A robot's crank swings inside the forked foot of its lower arm, and this shaft carries one side of it from the arm's leg. Distances run outward from the crank's middle plane. A ball bearing of 60 mm bore sits in the crank from 38 to 60 mm. The leg has a 72 mm bore from 66 to 117 mm, then a 120 mm recess to its outer face at 125 mm. There a reducer is bolted on, with a matching 120 mm recess 8 mm deep, and it must be centred on the same axis. The bearing load reaches 52 kN at the drive's peak. The shaft stands still in the leg, which is of ductile iron. One per robot makes 300 a year.

One piece does two jobs here: it is the crank's journal and the reducer's pilot. Turning all three diameters in one set-up puts them on one axis, which separate parts would not do as surely.

- The journal is 60.02 mm, a light press in the bearing, and 24 mm long, 2 mm more than the bearing.
- The body is 72.07 mm, pressed into the leg with 0.07 mm of interference. Its end at 60 mm is the bearing's shoulder.
- The disc is 119.97 mm across and 15.8 mm thick. It lands on the recess floor, fills the leg's 8 mm and enters the reducer by 7.8, so 0.2 mm stays free and the bolted faces meet. The reducer also traps the shaft.

The bearing sets the size, not strength: 52 kN × 11 mm at the journal's root gives 27 MPa. Plain C45 is enough, with journal and press seat ground between the same centres on which all three diameters were turned.

The press seat ends in a relief groove beside the disc, 2 mm wide and 0.5 mm deep. Without it the grinding wheel would leave a radius there. The leg's bore has no chamfer at 117 mm, so a radius of more than 0.2 mm could hold the disc off the recess floor and the bolted faces apart. The groove's own corner radii are 0.4 mm at most: the one at the disc then ends at 71.87 mm across, inside the 72 mm bore. The journal's corner may keep a radius of up to 1 mm, which the bearing's own rounding clears.

CAD program (build123d, mm):

```python
"""Crank shaft."""

from build123d import *

SLIP = 0.03  # a sliding fit, off the shaft; its bore is gauged to H7
BALL_TIGHT = 0.02  # interference of the ball bearing's inner ring on its ground journal
R2_FACE = 125
R2_PILOT = 120
R2_PILOT_DEPTH = 8
CRANK_BEARING = (60, 110, 22)  # 6212
CRANK_SHAFT_BODY = 72
CRANK_FACE = 60
EDGE = 0.8  # chamfer on every outer corner
ROOT_RADIUS = 0.4  # of the inside corners listed in roots, at most: it stays inside the edge of the leg's bore
PRESS = 0.07  # interference of the shaft's ground body in the leg's bore
RELIEF = (2, 0.5)  # groove beside the disc, where the grinding wheel runs out: width, depth


def chamfered(section):
    points = []
    for a, b, c in zip(section[-1:] + section[:-1], section, section[1:] + section[:1]):
        u, v = Vector((b[0] - a[0]) / 2, b[1] - a[1]), Vector((c[0] - b[0]) / 2, c[1] - b[1])
        if b[0] and u.normalized().cross(v.normalized()).Z > 0.99 and min(u.length, v.length) > 1.8:
            u, v = u.normalized() * EDGE, v.normalized() * EDGE
            points += [(b[0] - 2 * u.X, b[1] - u.Y), (b[0] + 2 * v.X, b[1] + v.Y)]
        else:
            points.append(b)
    return points


SPIGOT = R2_PILOT - SLIP
CRANK_JOURNAL = CRANK_BEARING[0] + BALL_TIGHT
RELIEF_ROOTS = [(CRANK_SHAFT_BODY + PRESS - 2 * RELIEF[1], R2_FACE - R2_PILOT_DEPTH - z) for z in (RELIEF[0], 0)]
CRANK_SHAFT = [(0, CRANK_FACE - CRANK_BEARING[2] - 2), (CRANK_JOURNAL, CRANK_FACE - CRANK_BEARING[2] - 2), (CRANK_JOURNAL, CRANK_FACE), (CRANK_SHAFT_BODY + PRESS, CRANK_FACE),
               (CRANK_SHAFT_BODY + PRESS, R2_FACE - R2_PILOT_DEPTH - RELIEF[0]), *RELIEF_ROOTS, (SPIGOT, R2_FACE - R2_PILOT_DEPTH), (SPIGOT, R2_FACE + R2_PILOT_DEPTH - 0.2), (0, R2_FACE + R2_PILOT_DEPTH - 0.2)]
section = CRANK_SHAFT
features = ()
roots = RELIEF_ROOTS

with BuildPart() as piece:
    with BuildSketch(Plane.XZ) as half:
        Polygon(*[(d / 2, z) for d, z in chamfered(section)], align=None)
        if roots:
            fillet([half.vertices().sort_by_distance((d / 2, z))[0] for d, z in roots], ROOT_RADIUS)
    revolve(axis=Axis.Z)
    for feature in features:
        add(feature.tools(), mode=Mode.SUBTRACT)

result = piece.part
```
